- Panel half of a 16 A connector housing; 100,000 a year.
- Datum: centre of the underside, x lengthwise, z up, in mm.
- Panel: four M4 screws on 70 × 32, opening 52 × 35, gasket between.
- Contact insert: seats at z 16, four M3 screws from above on 44 × 27. Keep 52 × 35 clear above it, and 51 × 34 below except at the corners.
- Rim seal: foot 1.7 wide on a shoulder at z 23.5, round an upright of 55.6 × 38.6, R2.8.
- Hood: rim at z 28; its 56 × 39 recess, roof at z 31, needs centring against 95 N.
- Lever: rivets along x at y 0, z 20, with 4 shank and 90° cone to 5.5; 320 N, 2.2 outside the wall. Cheeks at |x| 31.1 to 32.6. Stop their lower edge on the line from y −26.5, z 10.5 to y 2.8, z 12.9, against 360 N.
- Oil, water jets, up to 100 °C.

The part joins a panel, an insert, a seal and a lever, so one casting with few cut features is the cheapest way to hold them in line. It is die-cast in aluminium A380, flange down, and open right through. Below the insert's seat the inside drafts 2.5° toward the panel; above it, and outside, the draft is 1.2°.

The flange is 80 × 43 mm and 4.5 mm thick, which leaves about 2.5 mm of metal outside the cored screw holes. Four corner bosses, 7.5 mm deep, take the M3 threads.

Above the shoulder a spigot rises 7 mm and enters the hood by 2.5 mm. Its wall is only 1.2 to 1.4 mm, because seal and insert take the rest. If one end wall carried the 95 N alone, it would see about 40 MPa.

The end walls are about 3.3 mm thick at the rivets and countersunk for their cones. One rib, 4 mm wide and cut to the cheek's slope, stops the open lever. Powder coat follows, with the threads and earth faces masked.

The model, in FreeCAD:

```python
"""Base."""

import FreeCAD as App
import Part
from FreeCAD import Vector
from math import atan2, degrees, radians, sqrt, tan

LENGTH, WIDTH, CORNER = 60, 43, 5
DRAFT_OUT, DRAFT_IN = 1.2, 2.5
FLANGE_L, FLANGE_T, FLANGE_R, FLANGE_EDGE = 80, 4.5, 3.5, 0.8
PANEL_HOLES, PANEL_HOLE_D = (70, 32), 4.5  # size 6B bulkhead pattern, for M4
FIXING = (44, 27)
M3 = 3
POST_R, POST_H = 3, 7.5  # tapped corner bosses
SHOULDER_Z, RIM_Z = 23.5, 28
SPIGOT, SPIGOT_H, SPIGOT_LEAD = (55.6, 38.6, 2.8), 7, 0.3  # carries the rim seal and enters the hood
OPENING, LEDGE = (52.4, 35.4, 2.5), 0.4
FEMALE_Z = 16
PIVOT_Z, PIVOT_HOLE_D = 20, 4
STOP_Y, STOP_W = -9.5, 4  # a rib at the far end stops the open lever above the panel screws
LEVER_T, LEVER_W, LEVER_BEND = 1.5, 65.2, 3
BAR_Y = -30
BAR_LOW = 12
EYE_R = 7
SWING = 45
JOURNAL_D = 5.5
CHEEK_Y = BAR_Y + LEVER_BEND + LEVER_T
LOWER_EDGE = [(CHEEK_Y, BAR_LOW), (-3, -EYE_R)]
WALL_X = LENGTH / 2 - (PIVOT_Z - JOURNAL_D / 2) * tan(radians(DRAFT_OUT))
GRIP = WALL_X - OPENING[0] / 2
EARS = [Vector(i * FIXING[0] / 2, j * FIXING[1] / 2, 0) for i in (-1, 1) for j in (-1, 1)]


def rounded_rectangle(length, width, radius, z):
    """Closed wire, centred on the Z axis."""
    x, y = length / 2, width / 2
    a, b = x - radius, y - radius
    d = radius / sqrt(2)
    return Part.Wire([
        Part.LineSegment(Vector(-a, -y, z), Vector(a, -y, z)).toShape(),
        Part.Arc(Vector(a, -y, z), Vector(a + d, -b - d, z), Vector(x, -b, z)).toShape(),
        Part.LineSegment(Vector(x, -b, z), Vector(x, b, z)).toShape(),
        Part.Arc(Vector(x, b, z), Vector(a + d, b + d, z), Vector(a, y, z)).toShape(),
        Part.LineSegment(Vector(a, y, z), Vector(-a, y, z)).toShape(),
        Part.Arc(Vector(-a, y, z), Vector(-a - d, b + d, z), Vector(-x, b, z)).toShape(),
        Part.LineSegment(Vector(-x, b, z), Vector(-x, -b, z)).toShape(),
        Part.Arc(Vector(-x, -b, z), Vector(-a - d, -b - d, z), Vector(-a, -y, z)).toShape(),
    ])


def drafted_block(length, width, radius, z, height, draft):
    """Rounded block from z to z + height; a positive draft narrows it on the way."""
    inset = abs(height) * tan(radians(draft))
    start = rounded_rectangle(length, width, radius, z)
    end = rounded_rectangle(length - 2 * inset, width - 2 * inset, radius - inset, z + height)
    return Part.makeLoft([start, end], True, True)


def slot(length, radius, z):
    """Closed wire around the line from the origin to (length, 0)."""
    return Part.Wire([
        Part.LineSegment(Vector(0, -radius, z), Vector(length, -radius, z)).toShape(),
        Part.Arc(Vector(length, -radius, z), Vector(length + radius, 0, z), Vector(length, radius, z)).toShape(),
        Part.LineSegment(Vector(length, radius, z), Vector(0, radius, z)).toShape(),
        Part.Arc(Vector(0, radius, z), Vector(-radius, 0, z), Vector(0, -radius, z)).toShape(),
    ])


def edges_at(shape, z):
    """Edges centred at height z."""
    return [e for e in shape.Edges if abs(e.CenterOfMass.z - z) < 1e-3]


def corner_posts():
    """The four tapped bosses, each tied slantwise into its corner of the housing."""
    low_r = POST_R - POST_H * tan(radians(DRAFT_IN))
    posts = []
    for ear in EARS:
        post = Part.makeLoft(
            [slot(4 * POST_R, POST_R, FEMALE_Z), slot(4 * POST_R, low_r, FEMALE_Z - POST_H)], True, True
        )
        angle = degrees(atan2(ear.y / abs(ear.y), ear.x / abs(ear.x)))
        post.Placement = App.Placement(ear, App.Rotation(Vector(0, 0, 1), angle))
        posts.append(post)
    return posts


def base_room():
    """The room under the female insert, drafted toward the panel."""
    length, width, radius = OPENING
    room = drafted_block(
        length - 2 * LEDGE, width - 2 * LEDGE, radius - LEDGE, FEMALE_Z, -FEMALE_Z, -DRAFT_IN
    )
    for post in corner_posts():
        room = room.cut(post)
    return room


def lever_stop():
    """The rib that the cheek's lower edge lands on."""
    swing = App.Placement(Vector(0, 0, PIVOT_Z), App.Rotation(Vector(1, 0, 0), SWING))
    front, back = [swing.multVec(Vector(0, y, z)) for y, z in LOWER_EDGE]
    rib = drafted_block(STOP_W + 1, STOP_W, 0.8, 0, PIVOT_Z, DRAFT_OUT)
    rib = rib.translated(Vector(LEVER_W / 2 - STOP_W / 2, STOP_Y, 0))
    top = PIVOT_Z + 1
    above = Part.Face(Part.makePolygon([
        front, back, Vector(0, back.y, top), Vector(0, front.y, top), front
    ])).extrude(Vector(LEVER_W, 0, 0))
    return rib.cut(above)


def base_casting():
    tower = Part.makeBox(2 * LENGTH, 2 * WIDTH, FLANGE_T, Vector(-LENGTH, -WIDTH, 0))
    tower = tower.fuse(drafted_block(LENGTH, WIDTH, CORNER, 0, SHOULDER_Z, DRAFT_OUT)).removeSplitter()
    foot = [e for e in edges_at(tower, FLANGE_T) if e.Length < LENGTH]
    tower = tower.makeFillet(FLANGE_EDGE, foot)
    tower = tower.common(drafted_block(
        LENGTH + 4 * FLANGE_EDGE, WIDTH, CORNER + 2 * FLANGE_EDGE, 0, SHOULDER_Z, DRAFT_OUT
    )).removeSplitter()

    base = drafted_block(FLANGE_L, WIDTH, FLANGE_R, 0, FLANGE_T, DRAFT_OUT)
    base = base.makeFillet(FLANGE_EDGE, edges_at(base, FLANGE_T))
    base = base.fuse(tower).removeSplitter()
    base = base.fuse(lever_stop()).removeSplitter()

    # where the rib meets the flange, the foot of the tower and its wall
    rib_root = []
    for e in base.Edges:
        c = e.CenterOfMass
        at_rib = c.x > LENGTH / 2 - 1 and abs(c.y - STOP_Y) < STOP_W / 2 + 0.1
        if at_rib and FLANGE_T - 0.01 < c.z and (c.z < FLANGE_T + FLANGE_EDGE or c.x < LENGTH / 2):
            rib_root.append(e)
    base = base.makeFillet(0.5, rib_root)

    base = base.fuse(drafted_block(*SPIGOT, SHOULDER_Z, SPIGOT_H, DRAFT_OUT)).removeSplitter()
    base = base.makeChamfer(SPIGOT_LEAD, edges_at(base, SHOULDER_Z + SPIGOT_H))
    base = base.cut(base_room())

    mouth = drafted_block(*OPENING, FEMALE_Z, RIM_Z, -DRAFT_OUT)
    mouth = mouth.makeFillet(0.3, edges_at(mouth, FEMALE_Z))
    base = base.cut(mouth).removeSplitter()

    low_r = PANEL_HOLE_D / 2 + FLANGE_T * tan(radians(DRAFT_IN))
    for x in (-PANEL_HOLES[0] / 2, PANEL_HOLES[0] / 2):
        for y in (-PANEL_HOLES[1] / 2, PANEL_HOLES[1] / 2):
            base = base.cut(Part.makeCone(low_r, PANEL_HOLE_D / 2, FLANGE_T, Vector(x, y, 0)))
    return base


base = base_casting()
for ear in EARS:
    base = base.cut(Part.makeCylinder(M3 / 2, POST_H, ear + Vector(0, 0, FEMALE_Z - POST_H)))
for side in (1, -1):
    inward = Vector(-side, 0, 0)
    base = base.cut(Part.makeCylinder(PIVOT_HOLE_D / 2, GRIP + 1, Vector(side * WALL_X, 0, PIVOT_Z), inward))
    # 90 degree countersink, begun 1 mm outside the wall
    sink = JOURNAL_D / 2 + 1
    base = base.cut(Part.makeCone(sink, 0, sink, Vector(side * (WALL_X + 1), 0, PIVOT_Z), inward))

result = base.removeSplitter()
Part.show(result)
```
